- A gripper jaw is carried by this shaft, moves with it by 8 mm, and must not work loose.
- Datum: the end that is flush with the housing's outer face while the jaw is closed. The two outer faces are 82.5 mm apart, and the shaft may never stand out of either.
- Jaw (aluminium): a 10 mm bore from 32.05 to 56.55 mm, then a 12.2 mm counterbore, 1.5 mm deep. The shaft enters from the counterbore's side.
- Bushes of 9.525 mm bore run on it, counted over the stroke, between 0.5 and 30.8 mm and between 59.7 and 74.0 mm.
- Load: a tipping couple of 34 N m from the jaw, taken as 580 N at two bushes 59 mm apart; the jaw's drive adds up to 80 N at one of them.
- Oil mist, 5 to 80 °C; grease at assembly only.
- 1200 a year.

Length first: the shaft must still fill the far bush at 74.0 mm, and after 8 mm of travel it may not pass 82.5 mm. That gives 74.5 mm.

The journals are 9.49 mm, a running fit in the bushes. Between them is a seat of 10.035 mm, 0.035 mm tight in the jaw. As the journals are thinner than the seat, they pass the jaw's bore freely, and only the seat is pressed. A 1 mm taper leads it in, and an 11.8 mm collar stops it in the counterbore. At 80 °C aluminium and steel part by 0.008 mm, which the fit can spare.

With the jaw open, the farther bush is 28 mm from the seat, so the journal bends at 660 × 28 / 83.9 = 220 MPa.

Stainless 420 resists the damp and still hardens, here to 54 HRC. The shaft is turned, hardened and ground between centres, hence the centre hole in each end, so that both journals and the seat share one axis.

The part in CadQuery (millimetres):

```python
"""Guide shaft. Along Z. The end at z = 0 is flush with the housing's outer face while the jaw is closed."""

import cadquery as cq

EDGE = 0.3  # broken edges and lead-ins
BODY_L = 82.5
STROKE = 8  # of the jaw, and of the shaft with it
GUIDE_D = 9.525  # 3/8 inch bushes
SHAFT_D, SHAFT_L = GUIDE_D - 0.035, BODY_L - STROKE
CENTRE_D, CENTRE_DEPTH, CENTRE_LEAD = 3, 4, 0.2  # hole in each shaft end
SHAFT_SEAT_D, SHAFT_PRESS, SHAFT_LEAD = 10, 0.035, 1  # the press seat is larger than the journals, which pass through it freely
COLLAR_D = 11.8
COLLAR_T = 1.5
BUSH_L = 6.35
BUSH_SHOULDER = 0.85
BLOCK_MOUTH_DEPTH = 8.5
BLOCK_T = BLOCK_MOUTH_DEPTH + BUSH_L + BUSH_SHOULDER
LUG_L = BODY_L / 2 - BLOCK_T - STROKE - 0.75  # from the housing's middle to the mouth of the closed jaw's counterbore; open, the mouth stays 0.75 off the block that holds the far bush
RECESS_Y = LUG_L - BUSH_L - BUSH_SHOULDER
SEAT_AT, COLLAR_AT = BODY_L / 2 - RECESS_Y, BODY_L / 2 + LUG_L - COLLAR_T  # along the shaft


def half_section(*points):
    """The half section of a round piece about Z, from (diameter, z) corners."""
    return cq.Workplane("XZ").polyline([(d / 2, z) for d, z in points]).close()


seat_d, collar_top = SHAFT_SEAT_D + SHAFT_PRESS, COLLAR_AT + COLLAR_T

# Two journals, and between them the press seat with its lead-in and its collar
shaft = half_section(
    (0, 0), (SHAFT_D - 2 * EDGE, 0), (SHAFT_D, EDGE), (SHAFT_D, SEAT_AT), (seat_d, SEAT_AT + SHAFT_LEAD),
    (seat_d, COLLAR_AT), (COLLAR_D, COLLAR_AT), (COLLAR_D, collar_top), (SHAFT_D, collar_top),
    (SHAFT_D, SHAFT_L - EDGE), (SHAFT_D - 2 * EDGE, SHAFT_L), (0, SHAFT_L),
).revolve(360, (0, 0, 0), (0, 1, 0))
shaft = (
    shaft.edges("%CIRCLE")
    .filter(lambda e: COLLAR_AT - EDGE < e.Center().z < collar_top + EDGE and e.radius() < COLLAR_D / 2 - EDGE)
    .fillet(EDGE)
)
for end in ("<Z", ">Z"):
    shaft = (
        shaft.faces(end)
        .workplane(origin=(0, 0, 0))
        .cskHole(CENTRE_D, CENTRE_D + 2 * CENTRE_LEAD, 60, CENTRE_DEPTH)
    )

result = shaft
```
